This plate closes the top of a robot's goods bay and carries what lies above. Positions are from the bay's axis, y rearward. Below: four M5 uprights at (±146, ±50), a camera mount at (±8, −118), its housing at (±22, −118) and (0, −93), its cable near (−37, −108), and a lamp lead at (−55, 70). Above: a door track with five M4 screws at 146 mm radius (−39°, 5°, 49°, 93° and 137° from the front toward +x), which covers the two uprights at +x; cap pillars (M4) at (±85, −85) and (±105, 40); two boards with hole patterns 74 × 54 mm at (−58, −8) and 80 × 52 mm at (50, −8); and shell stays near (±57, 143) and (±55, 130). A driver must reach screws below at (±112, ±58). A harness passes at (−150, 0) and an 8 mm hose at (−142, 26). The door's inner face turns at 172 mm radius. Lifting the robot by its shell puts 150 N on the stays at y = 183. 2,000 yearly.

So many fixings at different heights ask for one flat datum, so this is a laser-cut plate, drilled, tapped and countersunk in a jig. It is 5052 aluminium, light because it sits high in the robot.

The outline is a disc of 338 mm diameter. It supports the track almost to its outer edge and leaves 3 mm to the turning door.

Thickness is 5 mm. That gives M4 about seven turns and lets M5 countersunk heads sink 2.85 mm. They must be flush, because the door track lies over two of the uprights. Strength is ample: 150 N acts 133 mm behind the rear uprights, where about 300 mm of plate width carries it: 150 × 133 / 1,250 mm³ = 16 MPa.

Four 9 mm holes let the driver through to the screws below and are plugged afterwards. The harness hole is 22 mm for a grommet, the hose hole 11 mm, and a 17 × 42 mm slot passes the camera's plug.

CAD program (build123d, mm):

```python
"""Top plate."""

import math
from build123d import *

PLAN_FULLNESS = 2.8
BODY_WALL = 3.8
CHASSIS_Z = 80
BODY_Z = 286
SHOULDER_Z = 750
BODY_FOOT, BODY_CHEST = (BODY_Z, 205, 233, 0, 0), (SHOULDER_Z, 190.5, 196.5, -8, 0)
CHASSIS_T, DECK_T, DISC_T, DISC_R = 6, 4, 5, 169
POST_LENGTH = 99
RISER_LENGTH = 166
UPRIGHT_LENGTH = 286
CHASSIS_TOP = CHASSIS_Z + CHASSIS_T
SHELF_Z = CHASSIS_TOP + POST_LENGTH
SHELF_TOP = SHELF_Z + DECK_T
DECK_Z = SHELF_TOP + POST_LENGTH
DECK_TOP = DECK_Z + DECK_T
FLOOR_Z = DECK_TOP + RISER_LENGTH
FLOOR_TOP = FLOOR_Z + DISC_T
ROOF_Z = FLOOR_TOP + UPRIGHT_LENGTH
ROOF_TOP = ROOF_Z + DISC_T


def corners(x, y, at=(0, 0)):
    return [(at[0] + i * x, at[1] + j * y) for j in (-1, 1) for i in (-1, 1)]


def pair(x, y):
    return [(-x, y), (x, y)]


def bearing(radius, angle):
    """A place in plan, by its angle from straight ahead toward +x."""
    return (radius * math.sin(math.radians(angle)), -radius * math.cos(math.radians(angle)))


UPRIGHTS = corners(146, 50)
LINER_SCREWS = corners(112, 58)
ACCESS_D = 9
CAP_SCREWS = pair(85, -85) + pair(105, 40)
DRAIN = (-142, 26)
DRAIN_HOLE = 11
CUT = Mode.SUBTRACT
UP = (Align.CENTER, Align.CENTER, Align.MIN)


def rod(d, z0, z1, at=((0, 0),), mode=Mode.ADD):
    with Locations(*[(x, y, z0) for x, y in at]):
        Cylinder(d / 2, z1 - z0, align=UP, mode=mode)


def bore(d, z0, z1, at=((0, 0),)):
    rod(d, z0, z1, at, CUT)


def peg(d0, d1, z0, z1, at=((0, 0),), mode=Mode.ADD):
    with Locations(*[(x, y, z0) for x, y in at]):
        Cone(d0 / 2, d1 / 2, z1 - z0, align=UP, mode=mode)


def tablet(width, length, radius, z0, z1, at=((0, 0),), mode=Mode.ADD, taper=0):
    with BuildSketch(Plane.XY.offset(z0)) as plan:
        with Locations(*at):
            RectangleRounded(width, length, radius)
    extrude(plan.sketch, z1 - z0, taper=taper, mode=mode)


def ring_point(row, fullness, angle):
    z, a, b, middle, slope = (*row, 0, 0)[:5]
    c, s = math.cos(angle), math.sin(angle)
    r = (abs(c) ** fullness + abs(s) ** fullness) ** (-1 / fullness)
    return Vector(a * r * c, middle + b * r * s, z + slope * (middle + b * r * s))


def inset(row, by, up=0):
    return (row[0] + up, row[1] - by, row[2] - by, *row[3:])


def between(low, high, z):
    return tuple(a + (b - a) * (z - low[0]) / (high[0] - low[0]) for a, b in zip(low, high))


def facing(row, angle):
    """The place on a ring at that angle from +x, its y pointing out."""
    a, b = (ring_point(row, PLAN_FULLNESS, math.radians(angle + by)) for by in (-0.1, 0.1))
    return Location(Plane((a + b) / 2, x_dir=a - b, z_dir=(0, 0, 1)))


TRUNK_HOLE = (-150, 0)
GROMMET_D = 22
DOOR_TRAVEL = 98
TRACK_LUGS = (-88, -44, 0, 44, 88)
LUG_R = 146
CAMERA_DIP = 25
CAMERA_SOCKET = (37, 0)
LAMP = (-55, 70)
CAMERA_PLACE = Pos(0, -139, 738.5) * Rot(0, 0, 180) * Rot(90 - CAMERA_DIP, 0, 0)  # its back; it sees from 4 degrees above level to the floor 0.5 m ahead
CAMERA_DROP = (ROOF_Z - CAMERA_PLACE.position.Z) / math.cos(math.radians(CAMERA_DIP))
MOUNT_PLACE = Pos((CAMERA_PLACE * Pos(0, CAMERA_DROP)).position) * Rot(180, 0, 0)
MOUNT_SCREWS = pair(8, -26)
CAMERA_SLOT = (-CAMERA_SOCKET[0], -108)
POD_SCREWS = pair(22, -118) + [(0, -93)]
BRACKET_T = 4
STAY_FOOT_SCREWS = [(0, -38), (0, -51)]
STAYS = [facing(inset(between(BODY_FOOT, BODY_CHEST, ROOF_TOP + BRACKET_T), BODY_WALL + 0.15), 90 + by) * Rot(0, 180, 0) for by in (19, -19)]
STANDOFF = 10
BOARDS = {
    "power": (130, 100, [Pos(0, 68, SHELF_Z + STANDOFF)]),
    "control": (140, 76, [Pos(0, -70, SHELF_Z + STANDOFF)]),
    "driver": (158, 66, [Rot(0, 0, turn) * Pos(0, -146, SHELF_Z + STANDOFF) for turn in (-90, 90)]),
    "door": (110, 70, [Pos(0, -85, DECK_Z + STANDOFF)]),
    "head": (84, 64, [Pos(-58, -8, ROOF_Z + STANDOFF)]),
}
SCREEN_COMPUTER, SCREEN_COMPUTER_SCREWS = (50, -8), corners(40, 26)


def board_holes(name):
    return corners(BOARDS[name][0] / 2 - 5, BOARDS[name][1] / 2 - 5)


def spots(places, points):
    """Where the points of placed pieces lie in plan."""
    return [tuple((place * Pos(*point)).position)[:2] for place in places for point in points]


def board_spots(*names):
    return [spot for name in names for spot in spots(BOARDS[name][2], board_holes(name))]


TRACK_SCREWS = [bearing(LUG_R, DOOR_TRAVEL / 2 + a) for a in TRACK_LUGS]


def bay_disc():
    rod(2 * DISC_R, 0, DISC_T)
    bore(GROMMET_D, 0, DISC_T, [TRUNK_HOLE])
    bore(DRAIN_HOLE, 0, DISC_T, [DRAIN])
    bore(5.5, 0, DISC_T, UPRIGHTS)
    bore(4, 0, DISC_T, TRACK_SCREWS)


with BuildPart() as plate:
    bay_disc()
    peg(5.5, 11.2, DISC_T - 2.85, DISC_T, UPRIGHTS, CUT)  # ISO 10642 M5
    bore(17, 0, DISC_T, [LAMP])
    bore(ACCESS_D, 0, DISC_T, LINER_SCREWS)  # for the driver; plugged afterwards
    tablet(17, 42, 4, 0, DISC_T, [CAMERA_SLOT], CUT)
    bore(4.2, 0, DISC_T, board_spots("head"))
    bore(4, 0, DISC_T, CAP_SCREWS + spots(STAYS, STAY_FOOT_SCREWS))
    bore(3.4, 0, DISC_T, spots([MOUNT_PLACE], MOUNT_SCREWS) + POD_SCREWS)
    bore(3, 0, DISC_T, spots([Pos(SCREEN_COMPUTER)], SCREEN_COMPUTER_SCREWS))

result = plate.part
```
